- Piston of a single-acting lift cylinder, on the lower end of a 50 mm ram.
- Bore: 63 mm, honed steel. Oil at up to 9.5 MPa acts from below; above is vented air.
- Datum: the ram's end face. It has a 1.5 mm chamfer round its outer edge and a 24 mm counterbore, 7 mm deep, then an M20 thread.
- Seal: U-cup 63 × 53 × 7 mm.
- Lower end of stroke: the ram's face must stop 35 mm above the cylinder's floor. Oil enters through a 6 mm hole in that floor, 24 mm off the axis, and must never be shut off. A weld runs round the floor's rim.
- Upper end of stroke: the piston's top rim meets the gland.
- 500 a year.

At 9.5 MPa the piston pushes with 29.6 kN. Its flat top carries that straight into the ram's end face at about 23 MPa, so the thread only has to hold the piston on. That lets me turn body, pilot and stud from one bar of ductile iron, which also slides well in a steel bore.

The 24 mm pilot, 6 mm long, centres the piston, since a thread would not. The lands are 62.9 mm across, 0.05 mm clear all round. The seal's groove is 8 mm wide with a 53 mm root, between a 10 mm land above and a 5 mm land below.

Under the lands stands a 30 mm pad, 12 mm high. It makes up the 35 mm to the floor and is the lower stop. The oil hole lies outside it and stays open, and the lands stay clear of the weld.

The model, in FreeCAD:

```python
"""Piston."""

import FreeCAD as App
import Part
from FreeCAD import Vector

PILOT_PLAY = 0.03
RELIEF_W, RELIEF = 3, 1.6  # thread reliefs, wide and deep
BARREL_BORE = 63
PISTON_L = 35
PISTON_STUD = 20
PISTON_STUD_L = 28
SEAL_ROOT = 53
SEAL_LAND = 10
SEAL_W = 8
PISTON_PAD, PILOT_D, PILOT_L = 12, 24, 6

r, stud, root, face = BARREL_BORE / 2 - 0.05, PISTON_STUD / 2, SEAL_ROOT / 2, PISTON_PAD - PISTON_L
pilot = (PILOT_D - PILOT_PLAY) / 2

# groove for a U-cup 63 x 53 x 7; the pad below keeps the oil way open and the lands off the foot's weld
corners = [
    (0, -PISTON_L), (15, -PISTON_L), (15, face), (r - 1, face), (r, face + 1),
    (r, -SEAL_LAND - SEAL_W), (root, -SEAL_LAND - SEAL_W), (root, -SEAL_LAND),
    (r, -SEAL_LAND), (r, -1), (r - 1, 0), (pilot, 0), (pilot, PILOT_L - 0.5), (pilot - 0.5, PILOT_L),
    (stud - RELIEF, PILOT_L), (stud - RELIEF, PILOT_L + RELIEF_W), (stud, PILOT_L + RELIEF_W),
    (stud, PISTON_STUD_L - 2), (stud - 2, PISTON_STUD_L), (0, PISTON_STUD_L),
]
profile = Part.Face(Part.makePolygon([Vector(x, 0, z) for x, z in corners + corners[:1]]))

result = profile.revolve(Vector(0, 0, 0), Vector(0, 0, 1), 360)
Part.show(result)
```
